- Axle of a small rocking latch in a zinc housing.
- Datum: the middle of the housing, measured along the pin.
- Two housing ears, each from 5.2 to 6.8 out. The entry ear has a 1.55 hole, the far ear a 1.25 hole.
- Two latch legs, 1.4 thick, centred 3.5 out on either side, with 1.6 holes. They must turn freely by 9° at each release.
- Load: 90 N across the pin, shared by the two legs.
- Neither end may stand out beyond the housing's 13.65 width, and the pin must not work loose.
- It is pushed in from one side, with the far ear resting on an anvil.
- Indoor air, 0 to 70 °C. Yearly need: 400,000.

Each leg loads the pin with 45 N, 2.5 mm from the middle of its ear. That is 112 N mm, and in a 1.5 shank it makes 340 MPa. I choose 420 stainless steel, headed from wire and hardened.

Only the far end is tight. A tip 1.7 long is stepped down to 1.3 and knurled, and it bites into the 1.25 hole. The 1.5 shank slips through the entry ear and the latch, so the press force goes only into the ear on the anvil, and the latch keeps 0.1 of clearance to turn.

The pin is 13.6 long, just inside the housing's width. Both ends have 0.15 chamfers, and a short cone leads from shank to tip.

CAD program (OpenSCAD, mm):

```openscad
// Pivot pin. Hardened; the knurl on its stepped tip is drawn plain

$fn = 96;

pin_d = 1.5;
pin_l = 13.6;
pin_chamfer = 0.15;
knurl_d = 1.3;
knurl_l = 1.7;

// [radius, length] from the pin's driven end to its tip.
function pin_outline() =
    let (r = pin_d / 2, tip = knurl_d / 2, end = pin_l / 2, c = pin_chamfer)
    [
        [0, -end],
        [r - c, -end],
        [r, c - end],
        [r, end - knurl_l - c],
        [tip, end - knurl_l],
        [tip, end - c],
        [tip - c, end],
        [0, end],
    ];

rotate_extrude()
    polygon(pin_outline());
```
